Three times in a rover a wide plastic wheel must be driven by a 15 mm keyed shaft: two gears and one belt pulley. One pattern should fit all, 15 a year.

Distances run along the shaft from the washer that this part is clamped against:
1. The plastic wheel's web starts at 7.5 mm and is 6 mm thick. It has a 34 mm bore and four 4.5 mm holes on a 43 mm circle.
2. The next part on the shaft starts at 18 mm and presses on this one.
3. The shaft's key is 5 mm wide and stands 2 mm proud. It begins 1.5 mm from the washer; the shorter one is 14 mm long.
4. At the gears, a fixed plate reaches to 2.5 mm, with a 32 mm bore round the shaft. At the pulley, a fixed housing reaches to 1.5 mm, with a 28 mm bore.

Torque is at most 11.1 N m, at a gear.

Plastic alone would wear at a key, so a metal hub takes the key and spreads the torque over four screws. It is turned from 6061-T6: pilot, flange face and bore in one holding, so the gear runs true. The keyway is then broached and the screw holes tapped.

A 25 mm nose, 3.5 mm long, fits into both fixed bores and reaches the washer. The flange follows from 3.5 to 7.5 mm, which leaves 1 mm to the fixed plate and gives the M4 screws 4 mm of thread. Its 52 mm diameter leaves 2.5 mm of metal outside the holes.

The pilot is 34 mm and runs on to 18 mm, so the next part presses on metal and not on the plastic. A small groove at its foot lets the wheel seat flat.

At 11.1 N m the key pushes with 1,480 N. Over some 14 × 2 mm of keyway that is 53 MPa.

CAD program (FreeCAD, mm):

```python
"""Hub."""

import math
import FreeCAD as App
import Part
from FreeCAD import Vector

LEAD_IN = 0.5  # chamfer at the pilot's end
EDGE = 0.3
RELIEF = 1
SLIP = 0.04  # comes off a shaft or spigot that is pushed in by hand
KEYS = {15: (5, 3, 2.3), 20: (6, 3.5, 2.8)}  # DIN 6885, by shaft: width, depth in the shaft and in the hub
SHAFT_BORE = 15
HUB_NOSE, HUB_NOSE_L, HUB_D, HUB_T, HUB_BOSS, HUB_L, HUB_PCD, HUB_SCREW = 25, 3.5, 52, 4, 34, 18, 43, 4


def polar(radius, degrees):
    return radius * math.cos(math.radians(degrees)), radius * math.sin(math.radians(degrees))


def bolt_circle(pcd):
    return [polar(pcd / 2, 45 + 90 * k) for k in range(4)]


def keyed_hub(bore, nose, nose_l, d, thick, long, pcd, screw):
    """Nose, flange and pilot, from z = 0 up; the keyway lies toward +x."""
    r = bore / 2
    pilot = (HUB_BOSS - SLIP) / 2
    shoulder = nose_l + thick
    profile = [
        (r + EDGE, 0),
        (nose / 2, 0),
        (nose / 2, nose_l),
        (d / 2, nose_l),
        (d / 2, shoulder),
        # The groove in the pilot at the shoulder
        (pilot - EDGE, shoulder),
        (pilot - EDGE, shoulder + RELIEF),
        (pilot, shoulder + RELIEF),
        (pilot, long - LEAD_IN),
        (pilot - LEAD_IN, long),
        (r + EDGE, long),
        (r, long - EDGE),
        (r, EDGE),
    ]
    points = [Vector(x, 0, z) for x, z in profile]
    face = Part.Face(Part.makePolygon(points + points[:1]))
    hub = face.revolve(Vector(0, 0, 0), Vector(0, 0, 1), 360)

    wide, _, deep = KEYS[bore]
    cuts = [Part.makeBox(r + deep, wide, long, Vector(0, -wide / 2, 0))]
    for x, y in bolt_circle(pcd):
        cuts.append(Part.makeCylinder(screw / 2, long, Vector(x, y, 0)))
    return hub.cut(cuts)


HUB = dict(bore=SHAFT_BORE, nose=HUB_NOSE, nose_l=HUB_NOSE_L, d=HUB_D, thick=HUB_T, long=HUB_L, pcd=HUB_PCD, screw=HUB_SCREW)

result = keyed_hub(**HUB)
Part.show(result)
```
